In the lower end of a suspension sleeve sits a soft rod wiper, and a rubber bump stop 29 mm across strikes that end in hard ruts with about 0.8 kN. This part takes the blow so that the wiper doesn't. The sleeve's end is counterbored 28 mm wide and 2 mm deep, down to a shoulder that is open to 26 mm; the wiper begins 0.5 mm behind the shoulder. A 20 mm chromed rod slides through the middle and must not be touched. Mud, water and grit get in, and eighty are needed each year.

The blow must pass round the wiper into the sleeve. A flat steel ring in the counterbore does this: it rests on the 1 mm wide shoulder. Its chamfer leaves 0.8 mm of that to bear, where 0.8 kN gives about 12 MPa.

- **Thickness:** 2 mm, flush with the sleeve's end, so the rubber lands on one flat face. The wiper keeps its 0.5 mm gap.
- **Bore:** 21 mm. That leaves 0.5 mm round the rod, so the chrome isn't scored, and still gives the rubber a land 3.5 mm wide.
- **Outside:** 0.04 mm over the counterbore, a press fit that needs no other fixing.

Stainless 304 stands the wet without a coating, which the rubber would wear off. The rings are turned from tube and parted off, with 0.2 mm chamfers that spare the rubber.

The part in build123d (millimetres):

```python
"""Stop ring."""

from functools import cache
from build123d import *

PRESS = 0.04
STOP_RING = (21, 28, 2)


def half_section(*corners):
    """The sketch of a turned piece, from corners (diameter, z) or (diameter, z, chamfer)."""
    spots, points = [Vector(c[0] / 2, 0, c[1]) for c in corners], []
    for k, (corner, spot) in enumerate(zip(corners, spots)):
        beside = (spots[k - 1], spots[(k + 1) % len(spots)])
        points += [spot + (other - spot).normalized() * corner[2] for other in beside] if len(corner) > 2 else [spot]
    return Face(Wire.make_polygon(points))


def ring_section(bore, d, z0, z1, edge=None):
    return half_section(*[(*corner, edge) if edge and corner[0] else corner for corner in ((bore, z0), (d, z0), (d, z1), (bore, z1))])


@cache
def make_stop_ring():
    bore, d, thick = STOP_RING
    with BuildPart() as ring:
        revolve(ring_section(bore, d + PRESS, 0, thick, 0.2))
    return ring.part


result = make_stop_ring()
```
